This plate is the backbone of a palm-sized quadcopter; it carries everything else. We need 1,500 a year. Positions are from its centre, x across and y to the tail.

- Motors at (±35, ±27.25), on top. Each takes three M1.4 screws from below on a 6.6 mm circle, one of them outward along the arm. A shaft end with a 2.9 mm clip reaches 1.6 mm below the motor's face.
- Larger motors must also fit: four M1.4 holes on a 9 mm circle, at 45 degrees to the arm.
- Controller: M2 screws at (±18.03, 0) and (0, ±18.03).
- Battery holder, below: M2 at (0, -25) and (0, 23.5).
- Camera cage, on top, 22.8 mm wide: M1.6 from below at (±9.45, -33.2) and (±2, 28.75).
- An 8 mm battery strap passes through at x = ±10, centred on y = 0.
- Worst load: 20 N upward at one motor.
- The shop does not cut carbon fibre.

The 20 N landing sizes the arms. With carbon ruled out I take 2 mm FR4, routed in one piece. An arm 4.7 mm wide runs free for about 28 mm, so its root sees 20 x 28.3 / (4.7 x 2² / 6) = 181 MPa, about half of what the laminate bears in bending along its weave. The arms lie 38 degrees off the plate's x axis, so the plate must be routed with its axes at 45 degrees to the weave, which then runs within about 7 degrees of every arm. Cut square to the sheet, the arms would bear much less and lose most of that margin.

The arms cross at the centre, and a diamond-shaped rim joins them and carries the controller's screws. The windows between arms and rim save mass, and the two at the sides let the strap through. Nose and tail have small windows too.

Each pad widens to 10.8 mm for the motor holes. A 3.5 mm hole clears the shaft's clip by 0.3 mm all round, and the plate's thickness hides the shaft end. The inner holes of the two motor patterns lie too close to stay apart, so they run together as slots.

The M2 positions are 3.2 mm holes for knurled press nuts, because 2 mm of laminate holds no useful thread.

CAD program (CadQuery, mm):

```python
"""Arm plate."""

import math
import cadquery as cq

SIDES = (-1, 1)
M14_CLEAR = 1.6
M16_CLEAR = 1.8
PRESS_NUT_HOLE = 3.2
PLATE_T = 2.0
MOTOR_X, MOTOR_Y = 35.0, 27.25
ARM_ANGLE = math.degrees(math.atan2(MOTOR_Y, MOTOR_X))
ARM_L, ARM_W = math.hypot(MOTOR_X, MOTOR_Y), 4.7
PAD = [(-7.2, ARM_W / 2, 2.0), (-4.2, 5.4, 1.5), (3.9, 5.4, 1.5)]  # along the arm, across it, corner radius
PAD_TIP = 9.6
PAD_WINDOW = [(8.3, 0, 0.45), (5.3, 2.2, 0.45), (5.3, -2.2, 0.45)]
SPARE_HOLE_D, SPARE_CIRCLE = 1.8, 9.0  # four-hole pattern of 11xx motors
CLIP_HOLE_D = 3.5
STACK_PITCH = 25.5  # 25.5 x 25.5 M2 stack pattern
STACK_R = STACK_PITCH / math.sqrt(2)
STACK = [(STACK_R, 0), (-STACK_R, 0), (0, STACK_R), (0, -STACK_R)]
LUG_R, WINDOW_REACH = 2.6, 16.3
NOSE_Y, NOSE_NOTCH_Y, TOE_X, NOSE_NOTCH_X = -35.6, -32.0, 7.4, 4.9
TAIL_Y = 31.0
HOLDER_SCREWS = [(0, -25.0), (0, 23.5)]
SPINE_X, LIGHT_REACH, LIGHT_WINDOWS = 2.9, 22.5, [(7.0, -29.5), (7.9, 25.5)]  # windows in nose and tail, by their far corners
CAGE_X = 11.4
FOOT_SCREW = (9.45, -33.2)
POST_FRONT = 26.5
TAIL_SCREW_X = 2.0
TAIL_BAR_Y = (POST_FRONT + TAIL_Y) / 2
MOTOR_HOLE_CIRCLE = 6.6  # three M1.4 on a 6.6 mm circle


def polar(radius, angle, centre=(0, 0)):
    return centre[0] + radius * math.cos(math.radians(angle)), centre[1] + radius * math.sin(math.radians(angle))


def outline(points):
    """A closed outline through corners (u, v, radius)."""
    corners = [cq.Vector(u, v) for u, v, _ in points]
    path = cq.Workplane("XY")
    for k, (here, (_, _, radius)) in enumerate(zip(corners, points)):
        back, ahead = (corners[k - 1] - here).normalized(), (corners[(k + 1) % len(corners)] - here).normalized()
        half = back.getAngle(ahead) / 2
        start, end = here + back * (radius / math.tan(half)), here + ahead * (radius / math.tan(half))
        middle = here + (back + ahead).normalized() * (radius / math.sin(half) - radius)
        path = path.lineTo(start.x, start.y) if k else path.moveTo(start.x, start.y)
        path = path.threePointArc((middle.x, middle.y), (end.x, end.y))
    return path.close()


def mirrored(points):
    """The same corners on the other side of u = 0, in the order that continues an outline."""
    return [(-p[0], *p[1:]) for p in points[::-1]]


def on_arm(along, across, radius=0):
    """A point given from the rear left motor's centre, along and across its arm."""
    return (*polar(across, ARM_ANGLE + 90, polar(ARM_L + along, ARM_ANGLE)), radius)


def arm_edge(x, side):
    """The y of the arm's edge at x; side 1 is the edge toward the tail."""
    return x * math.tan(math.radians(ARM_ANGLE)) + side * ARM_W / 2 / math.cos(math.radians(ARM_ANGLE))


def arm_meets(reach, side):
    """Where an arm's edge crosses the diamond x + y = reach."""
    x = (reach - arm_edge(0, side)) / (1 + math.tan(math.radians(ARM_ANGLE)))
    return x, reach - x


MOTOR_HOLES = [polar(MOTOR_HOLE_CIRCLE / 2, 120 * k) for k in range(3)]
CAGE_SCREWS = [(s * FOOT_SCREW[0], FOOT_SCREW[1]) for s in SIDES] + [(s * TAIL_SCREW_X, TAIL_BAR_Y) for s in SIDES]

diamond = STACK_R + LUG_R * math.sqrt(2)
quarter = [(*arm_meets(diamond, -1), 1.0), *[on_arm(u, -v, r) for u, v, r in PAD], on_arm(PAD_TIP, 0, 1.0),
           *[on_arm(*p) for p in PAD[::-1]], (CAGE_X, arm_edge(CAGE_X, 1), 1.25)]
half = [(NOSE_NOTCH_X, NOSE_NOTCH_Y, 1.25), (TOE_X, NOSE_Y, 1.0), (CAGE_X, NOSE_Y, 0.8), *[(x, -y, r) for x, y, r in quarter[::-1]],
        (diamond, 0, LUG_R), *quarter, (CAGE_X, TAIL_Y, 0.5)]
side_x, side_y = arm_meets(WINDOW_REACH, -1)
end_x, end_y = arm_meets(WINDOW_REACH, 1)

plate = outline(half + mirrored(half)).extrude(PLATE_T)

windows = []
for s in SIDES:
    windows.append([(s * ARM_W / 2 / math.sin(math.radians(ARM_ANGLE)), 0, 1), (s * side_x, -side_y, 1), (s * WINDOW_REACH, 0, 2.5), (s * side_x, side_y, 1)])
    windows.append([(0, s * arm_edge(0, 1), 1), (end_x, s * end_y, 1), (0, s * WINDOW_REACH, 2.5), (-end_x, s * end_y, 1)])
    for x, y in LIGHT_WINDOWS:
        near = [(s * u, math.copysign(LIGHT_REACH - u, y), 1) for u in (x, SPINE_X)]
        windows.append([(s * SPINE_X, y, 1), (s * x, y, 1), *near])
for window in windows:
    plate = plate.cut(outline(window).extrude(PLATE_T))

plate = plate.cut(cq.Workplane("XY").pushPoints(STACK + HOLDER_SCREWS).circle(PRESS_NUT_HOLE / 2).extrude(PLATE_T))
plate = plate.cut(cq.Workplane("XY").pushPoints(CAGE_SCREWS).circle(M16_CLEAR / 2).extrude(PLATE_T))

# Openings of one motor pad, with the arm along +x
pad_holes = (
    outline(PAD_WINDOW)
    .moveTo(0, 0).circle(CLIP_HOLE_D / 2)
    .moveTo(*MOTOR_HOLES[0]).circle(M14_CLEAR / 2)
    .pushPoints([polar(SPARE_CIRCLE / 2, s * 45) for s in SIDES]).circle(SPARE_HOLE_D / 2)
)
# The inner holes of the two motor patterns run together as slots
for hole, angle in zip(MOTOR_HOLES[1:], (135, 225)):
    spare = polar(SPARE_CIRCLE / 2, angle)
    dx, dy = spare[0] - hole[0], spare[1] - hole[1]
    pad_holes = (
        pad_holes.moveTo((hole[0] + spare[0]) / 2, (hole[1] + spare[1]) / 2)
        .slot2D(math.hypot(dx, dy) + M14_CLEAR, M14_CLEAR, math.degrees(math.atan2(dy, dx)))
    )
pad_holes = pad_holes.extrude(PLATE_T)

for sx in SIDES:
    for sy in SIDES:
        x, y = sx * MOTOR_X, sy * MOTOR_Y
        plate = plate.cut(pad_holes.rotate((0, 0, 0), (0, 0, 1), math.degrees(math.atan2(y, x))).translate((x, y, 0)))

result = plate
```
